A toy robot's face needs a small blue grille on its chin, purely for looks, and a child must not be able to pick it off. The face there is ABS, 2.2 mm thick, with a 2.15 mm hole that serves as datum. The surface is nearly flat sideways, falling 0.3 mm at 4 mm out, and curves back toward the chin. The raised face field ends 5.3 mm below the hole. A groove crosses 2.7 mm above it. Two slanted grooves run alongside, from 6.3 mm out at 2.8 mm below the hole to 9.4 mm out at 3.6 mm above. Quantity: 100,000 a year.

The grooves and the field's edge leave a small space, so the grille is a tapered plate 6.4 mm high, 8 mm wide below and 5.6 mm above. It stays 0.5 mm inside the field's edge and 1.1 mm below the upper groove.

I mould it in blue ABS, which needs no paint and cements well to the face. It is 1.2 mm thick and follows the surface, with 0.1 mm for cement, so a fingernail finds no gap behind its edge. A single 2 mm peg goes through the hole, which adds 2.2 mm of cemented length; the 1.5 mm that stands out behind the face adds none. One peg is enough to place so small a part, and its turn is set by eye against the grooves. Two slits, 0.9 x 2.2 mm, make it read as a vent.

CAD program (CadQuery, mm):

```python
"""Chin vent, seen from the front: X across, Y up, Z forward out of the face. The hole in the face, the datum, is at X = 0, Y = 221."""

import math
import cadquery as cq


def tan(angle):
    return math.tan(math.radians(angle))


SKIN_DRAFT = 2
END_DRAFT = 1.2
DEEP = 32  # further from the parting than any wall
TRIM_GAP = 0.1
TRIM = 1.2
PEG_D = 2
OVAL = ((0, 0.52), (0.23, 1), (0.77, 1), (1, 0.52))
# The helmet, parted at Z = 0: (place, from, to, height above)
HELMET = ((215, -14.5, 14.5, 21.5), (221, -18, 18, 23), (229, -20.4, 20.4, 24), (238, -21.4, 21.4, 24), (247, -21.3, 21.3, 23), (260.1, -21, 21, 22))
# (depth, in from, in to, down) rounds that end it
HELMET_START, HELMET_END = (2, 1.5, 1.5, 1.5), (14, 13.5, 13.5, 15)
HELMET_HIGH = 22.969  # how far from the parting the helmet stands over the peg
FACE_HIGH = 0.7
CHIN = ((4, 216.2), (2.8, 222.6), (-2.8, 222.6), (-4, 216.2))
CHIN_PEG = (0, 221)
CHIN_SLITS = ((1.2, 218.4), (-1.2, 218.4))


def eased(rows, column, place):
    """The value of a column at a place, on a smooth curve through the rows that never overshoots them."""
    xs, ys = [r[0] for r in rows], [r[column] for r in rows]
    rates = [(d - c) / (b - a) for a, b, c, d in zip(xs, xs[1:], ys, ys[1:])]
    slopes = [rates[0], *(2 * p * q / (p + q) if p * q > 0 else 0 for p, q in zip(rates, rates[1:])), rates[-1]]
    if not xs[0] < place < xs[-1]:
        k = 0 if place <= xs[0] else -1
        return ys[k] + slopes[k] * (place - xs[k])
    k = sum(x <= place for x in xs) - 1
    h = xs[k + 1] - xs[k]
    t = (place - xs[k]) / h
    return (1 + 2 * t) * (1 - t) ** 2 * ys[k] + t * (1 - t) ** 2 * h * slopes[k] + t * t * (3 - 2 * t) * ys[k + 1] + t * t * (t - 1) * h * slopes[k + 1]


def stations(inset):
    """(place, from, to, height) of the sections of the helmet, set in by inset: close together where it bends."""
    first, last, tip = HELMET[0][0] + inset, HELMET[-1][0] - inset, math.radians(20)
    ends = [[max(v - inset, 0.45 * v) for v in end] for end in (HELMET_START, HELMET_END)]
    fine = []
    for k in range(601):
        place = first + (last - first) * (1 - math.cos(math.pi * k / 600)) / 2
        row = [place]
        for column, way in ((1, 1), (2, -1), (3, -1)):
            slope = (eased(HELMET, column, place + 1.5) - eased(HELMET, column, place - 1.5)) / 3
            cut = inset * math.hypot(1, slope)
            for end, run in zip(ends, (place - first, last - place)):
                if run < end[0]:
                    cut += end[column] * (1 - math.sqrt(1 - (math.cos(tip) * (1 - run / end[0])) ** 2)) / (1 - math.sin(tip))
            row.append(eased(HELMET, column, place) + way * cut)
        fine.append(row)
    steps = [math.hypot(b[0] - a[0], max(abs(v - u) for u, v in zip(a[1:], b[1:]))) for a, b in zip(fine, fine[1:])]
    ways = [[math.atan2(v - u, b[0] - a[0]) for u, v in zip(a[1:], b[1:])] for a, b in zip(fine, fine[1:])]
    bends = [0, *(max(abs(v - u) for u, v in zip(a, b)) for a, b in zip(ways, ways[1:]))]
    run = [0]
    for step, bend in zip(steps, bends):
        run.append(run[-1] + step + 11 * bend)
    count = min(max(round(run[-1] / 3.5), 12), 36)
    return [fine[min(sum(r <= run[-1] * k / count - 1e-9 for r in run), 600)] for k in range(count + 1)]


def curve(poles, fine=8):
    """A smooth edge that is drawn toward its poles and touches the middles between them."""
    joints = [poles[0], *((p + q) * 0.5 for p, q in zip(poles[1:-2], poles[2:-1])), poles[-1]]
    points = []
    for p, q, r in zip(joints, poles[1:-1], joints[1:]):
        for t in (k / fine for k in range(fine)):
            points.append(p * (1 - t) ** 2 + q * (2 * t * (1 - t)) + r * t**2)
    points.append(poles[-1])
    return cq.Edge.makeSpline(points, parameters=[k / fine for k in range(len(points))])


def body(inset):
    """The front half of the helmet, drafted all round. It runs on a little past the parting."""
    rows, past, sections = stations(inset), 1.5 + inset / 4, []
    for place, a, b, high in rows:
        lean = tan(END_DRAFT) * (1 - 2 * (place - rows[0][0]) / (rows[-1][0] - rows[0][0])) ** 3
        poles = []
        for u, w in ((0, -past / high), *OVAL, (1, -past / high)):
            z = w * high
            poles.append(cq.Vector(a + u * (b - a) + (1 - 2 * u) * z * tan(SKIN_DRAFT), place + lean * z, z))
        sections.append(cq.Wire.assembleEdges([curve(poles), cq.Edge.makeLine(poles[-1], poles[0])]))
    return cq.Workplane(obj=cq.Solid.makeLoft(sections))


# A plate that lies on the skin, with a peg that passes through its wall
plate = (
    cq.Workplane("XY", origin=(0, 0, 1))
    .polyline(CHIN)
    .close()
    .extrude(DEEP - 1)
    .edges("|Z")
    .fillet(0.6)
    .intersect(body(-FACE_HIGH - TRIM_GAP - TRIM))
)
peg = (
    cq.Workplane("XY", origin=(*CHIN_PEG, HELMET_HIGH - 3))
    .circle(PEG_D / 2)
    .extrude(DEEP - HELMET_HIGH + 3)
)
slits = (
    cq.Workplane("XY")
    .pushPoints(CHIN_SLITS)
    .rect(0.9, 2.2)
    .extrude(DEEP)
    .edges("|Z")
    .fillet(0.4)
)

result = plate.cut(body(-FACE_HIGH - TRIM_GAP).cut(peg)).cut(slits)
```
